- An all-moving steering fin for a small underwater vehicle, turning ±30° about its stock.
- Heights are from the hull's axis; distances fore and aft are from the stock's axis.
- Hull radius below it: 73.3 mm at 50 mm ahead, 65.5 mm at the stock, 50.9 mm at 60 mm behind. It must not touch at any angle.
- Tip no higher than 160 mm.
- Stock: a fork 12 mm thick overall and 9 mm wide, up to height 85.5, its top corners rounded 2 mm. Two cheeks leave a 5 mm gap. M2.5 screws cross it at 73.5 and 81. The fork should lie flush in the fin.
- Side force 45 N at 6 knots (3.1 m/s). Knocks of 100 N at height 140.
- Sea water and sunlight; the fin is replaced by hand when damaged.
- 480 a year, plus spares.

The area comes from the side force. A 106 mm chord and a tip at 145 mm give about 0.0082 m². At 3.1 m/s, 45 N then asks a lift coefficient of 1.1, high, so it is needed only near full angle and has to be tested.

The section is symmetrical and 12% thick, which makes it 12.1 mm at the stock: the fork lies flush within about 0.2 mm. The trailing edge is 1 mm, so it survives handling.

Black acetal doesn't corrode and mills quickly. The section is milled standing, then root and pockets from each side, so both pockets are open. They leave a 4.9 mm tongue for the fork's gap. A knock presses the pocket with 6 × 6,250 / (9 × 16²) = 16 MPa, which acetal bears.

The root follows the hull 4 mm away. As the fin turns, its ends swing off the hull's crown, so the gap grows there. Beside the stock one flank swings forward, where the hull is higher, and the gap narrows to about 3.6 mm at 30°, which still clears.

CAD program (build123d, mm):

```python
"""Fin."""

import math
from build123d import *

HULL_R = 75
CYLINDER_END = 138
HULL_ARCS = [(400, 11), (900, 15.5)]  # radius, and the slope at which it ends; the last slope runs on as a cone
FIN_STATION = 225
CHORD, NOSE, FIN_TIP, ROOT_GAP = 106, -46, 145, 4
FIN_THICKNESS, TRAILING_EDGE = 0.12, 1  # NACA 0012
FORK_W = 9
FORK_TOP = 85.5
FORK_CORNER = 2
TONGUE = 5
FORK_SCREWS = (73.5, 81)
COLLAR_TOP = 65.5


def hull_knots():
    """Ends of the hull's arcs: radius, station, arc radius, and the arc's centre."""
    r, x, slope, knots = HULL_R, CYLINDER_END, 0, []
    for arc, end in HULL_ARCS:
        centre = (r - arc * math.cos(slope), x - arc * math.sin(slope))
        slope = math.radians(end)
        r, x = centre[0] + arc * math.cos(slope), centre[1] + arc * math.sin(slope)
        knots.append((r, x, arc, centre))
    return knots


def hull_r(x):
    if x <= CYLINDER_END:
        return HULL_R
    for r, end, arc, centre in hull_knots():
        if x <= end:
            return centre[0] + math.sqrt(arc**2 - (x - centre[1]) ** 2)
    return r - (x - end) * math.tan(math.radians(HULL_ARCS[-1][1]))


def hull_line(front, back, offset=0, origin=0):
    """The hull's profile between two stations."""
    ends = [(CYLINDER_END, None), *((x, arc) for _, x, arc, _ in hull_knots()), (math.inf, None)]
    line = [(hull_r(front) + offset, front - origin)]
    for x, arc in ends:
        if x > front:
            x = min(x, back)
            line.append((hull_r(x) + offset, x - origin, arc) if arc else (hull_r(x) + offset, x - origin))
            if x == back:
                return line


def section(outside, inside=(), plane=Plane.XZ):
    """The half section between two profiles; without an inside it reaches the axis."""
    inside = list(inside) or [(0, outside[0][1]), (0, outside[-1][1])]
    loop = [*outside, *inside[::-1], outside[0]]
    with BuildSketch(plane) as sketch:
        with BuildLine():
            for a, b in zip(loop, loop[1:]):
                if len(b) > 2:
                    RadiusArc(a[:2], b[:2], -b[2])
                elif a[:2] != b:
                    Line(a[:2], b)
        make_face()
    return sketch.sketch


def sink(d, depth, above=0):
    """A flat-bottomed hole down from each location."""
    with Locations((0, 0, -depth)):
        Cylinder(d / 2, depth + above, align=(Align.CENTER, Align.CENTER, Align.MIN), mode=Mode.SUBTRACT)


def fin_half_thickness(x):
    s = min(max((x - NOSE) / CHORD, 0), 1)
    naca = 0.2969 * math.sqrt(s) - 0.1260 * s - 0.3516 * s**2 + 0.2843 * s**3 - 0.1036 * s**4
    return 5 * FIN_THICKNESS * CHORD * naca + s**3 * TRAILING_EDGE / 2


def fin_root():
    """The root's edge, as (z, x), which follows the hull."""
    return hull_line(FIN_STATION + NOSE - 1, FIN_STATION + NOSE + CHORD + 1, ROOT_GAP, FIN_STATION)


MERIDIAN = Plane((0, 0, 0), x_dir=(0, 0, 1), z_dir=(0, 1, 0))  # radius up, stations along X


def fork_outline(play=0):
    with BuildSketch(Plane.XZ) as sketch:
        with Locations((0, COLLAR_TOP - 5)):
            Rectangle(FORK_W + 2 * play, FORK_TOP - COLLAR_TOP + 5 + play, align=(Align.CENTER, Align.MIN))
        fillet(sketch.vertices().group_by(Axis.Y)[-1], FORK_CORNER)
    return sketch.sketch


stations = [NOSE + CHORD * (1 - math.cos(math.pi * k / 24)) / 2 for k in range(25)]
upper = [(x, fin_half_thickness(x)) for x in stations]
with BuildPart() as part:
    with BuildSketch(Plane.XY.offset(FIN_TIP)):
        with BuildLine():
            Spline(*upper[::-1], *[(x, -y) for x, y in upper[1:]])
            Line((upper[-1][0], -upper[-1][1]), upper[-1])
        make_face()
    extrude(amount=-100)
    extrude(section(fin_root(), plane=MERIDIAN), amount=10, both=True, mode=Mode.SUBTRACT)
    for side in (-1, 1):
        extrude(Pos(0, side * TONGUE / 2 - side * 0.03) * fork_outline(0.05), amount=6, dir=(0, side, 0), mode=Mode.SUBTRACT)
    with Locations(*[Pos(0, -TONGUE, z) * Rot(90, 0, 0) for z in FORK_SCREWS]):
        sink(2.6, 2 * TONGUE)

result = part.part
```
